This part is the top face of a drone's 64 mm deep centre box; it joins six arm roots and carries avionics. Datum: mid-line x = 0, y aft, in mm. Roots sit at (0, −180), (0, 220), (±171.3, −186.7) angled 21° forward, and (±173.1, 147.5) angled 25° aft. Each takes M5 screws ±30.5 across and ±34 along, plus one on its axis 34 inboard. Further M5: (±85, −22), (±95, 92), (±112, −180), (±112, 220); M4: (±30.5, −457). Upright 2 mm webs have 16 mm tabs at x = ±105.8, y = −190, −120, −20, 80, 150, 205, and at x = ±80, y = −98, 48. A 121 × 131 board stack lifts out at (0, −25); leads rise at (0, −114). One arm's thrust puts 7 kN in its plane. Forty a year.

The load lies in the plane, so a flat sheet suits it: 3 mm 7075-T6, laser-cut with every hole in one pass.

The outline spreads to 456 mm over the side roots and narrows to an 88 mm tongue above the front arm. A 128 × 138 mm window lets the board stack out. Side windows save mass and leave avionics room between them. Between the fore and aft roots, the thinnest row across still has 158 mm of metal: 7,000 / (158 × 3) = 15 MPa on average, which leaves room for the peaks at holes and corners. Outline and side windows have 6 mm corner radii, the middle openings 8 mm.

Tab slots are 2.4 × 16.2 mm, which leaves a glue gap round the webs. The root holes are 5.2 mm, close on M5, so the roots hold their angles.

The part in build123d (millimetres):

```python
"""Upper plate."""

from build123d import *

SIDES = (1, -1)
CLEAR = {3: 3.4, 4: 4.5, 5: 5.5, 6: 6.6}  # clearance holes
BOND = 0.2  # glue gap over a tab's length
BRIDGE_BOLT_X = 112
TANK_Y = 20
BEAM_Y = 200
BEAM_YS = (TANK_Y - BEAM_Y, TANK_Y + BEAM_Y)
ARM_Z = 1000
BODY_X = 232
FRONT_ROOT_Y = -210
REAR_ROOT_Y = 175
NOSE_Y = -622
TAIL_Y = 405
ARMS = [
    (0, NOSE_Y, -90, 453, BEAM_YS[0] - NOSE_Y, 32, 1),
    (BODY_X, FRONT_ROOT_Y, -21, 605, 65, 32, -1),
    (BODY_X, REAR_ROOT_Y, 25, 505, 65, -12, 1),
    (0, TAIL_Y, 90, 625, TAIL_Y - BEAM_YS[1], 32, -1),
    (-BODY_X, REAR_ROOT_Y, 155, 505, 65, 40, 1),
    (-BODY_X, FRONT_ROOT_Y, -159, 605, 65, 45, -1),
]
CLAMP_T = 12
CLAMP_BOLT = 30.5
ROOT_L = 80
ROOT_HOLE = 5.2
HANGER_BACK = 165
ROOT_SCREWS = [(i * CLAMP_BOLT, j * (ROOT_L - CLAMP_T) / 2) for i in SIDES for j in SIDES]  # across and along the arm
ROOT_BOLT = (0, (CLAMP_T - ROOT_L) / 2)
PLATE_T = 3
SHOULDER = [(178, -231), (216, -245.5), (228, -208)]
UPPER_RIM = [(44, -475), (44, -262), (100, -222), *SHOULDER, (228, REAR_ROOT_Y - 8), (200, REAR_ROOT_Y + 28), (122, 232), (44, 232), (44, 268)]
UPPER_WINDOWS = [[(120, -105), (205, -135), (205, -72), (120, -72)], [(120, -8), (205, -8), (205, 105), (150, 80), (120, 56)]]
FORE_SLOT = (-114, 76, 24)
UPPER_SLOTS = [(-280, 44, 80), (-25, 128, 138), (98, 80, 70)]
BOARD_Y = -25
WEB_X = 105.8
CROSS_WEB_YS = (BOARD_Y - 73, BOARD_Y + 73)
TAB_L, TAB_SLOT, WEB_TABS, CROSS_WEB_TABS = 16, 2.4, (-190, -120, -20, 80, 150, 205), (-80, 80)
MAIN_SPACERS = [(k * BRIDGE_BOLT_X, y) for y in BEAM_YS for k in (1, 0, -1)]
CORNER_SPACERS = [p for p in MAIN_SPACERS if p[0]]
DISC_POSTS = [(k * x, y) for x, y in ((85, -22), (95, 92)) for k in SIDES]


def at(x, y, z, up=(0, 0, 1), ahead=None):
    """A place whose z points along up and whose x points along ahead."""
    return Location(Plane((x, y, z), x_dir=ahead or ((0, 1, 0) if up[0] else (1, 0, 0)), z_dir=up))


def turn(degrees):
    return Rot(0, 0, degrees)


def both_sides(half):
    return half + [(-x, y) for x, y in reversed(half)]


def outline(points, radius=0, plane=Plane.XY):
    """A polygon with rounded corners."""
    with BuildSketch() as sketch:
        with BuildLine():
            Polyline(*points, close=True)
        make_face()
        if radius:
            fillet(sketch.vertices(), radius)
    face = sketch.face()
    return plane * (face if face.normal_at().Z > 0 else -face)


def arm_place(arm):
    return Pos(arm[0], arm[1], ARM_Z) * turn(arm[2])


def root_place(arm):
    """z runs out along the arm, y up."""
    return arm_place(arm) * at(-arm[4], 0, 0, (1, 0, 0))


HANGER = arm_place(ARMS[0]) * at(-HANGER_BACK, 0, 0, (1, 0, 0))


def in_plan(places, spots):
    return [tuple((place * Pos(x, 0, z)).position)[:2] for place in places for x, z in spots]


def root_screws(spots=ROOT_SCREWS):
    return in_plan([root_place(arm) for arm in ARMS], spots)


def clamp_bolts():
    return in_plan([HANGER], [(k * CLAMP_BOLT, 0) for k in SIDES])


def centre_plate(rim, windows, slots, holes):
    with BuildSketch() as plate:
        add(outline(both_sides(rim), 6))
        add([outline([(k * x, y) for x, y in window], 6) for window in windows for k in SIDES], mode=Mode.SUBTRACT)
        for y, w, l in slots:
            with Locations((0, y)):
                RectangleRounded(w, l, 8, mode=Mode.SUBTRACT)
        for places, d in [(root_screws([*ROOT_SCREWS, ROOT_BOLT]), ROOT_HOLE), (clamp_bolts(), CLEAR[4]), (DISC_POSTS + CORNER_SPACERS, CLEAR[5]), *holes]:
            with Locations(*places):
                Circle(d / 2, mode=Mode.SUBTRACT)
        with Locations(*[(k * WEB_X, y) for y in WEB_TABS for k in SIDES]):
            Rectangle(TAB_SLOT, TAB_L + BOND, mode=Mode.SUBTRACT)
        with Locations(*[(x, y) for y in CROSS_WEB_YS for x in CROSS_WEB_TABS]):
            Rectangle(TAB_L + BOND, TAB_SLOT, mode=Mode.SUBTRACT)
    return plate.face()


def upper_plate_face():
    return centre_plate(UPPER_RIM, UPPER_WINDOWS, [FORE_SLOT, *UPPER_SLOTS], [])


sketch = upper_plate_face()
thickness = PLATE_T

with BuildPart() as plate:
    extrude(sketch, thickness, dir=(0, 0, 1))

result = plate.part
```
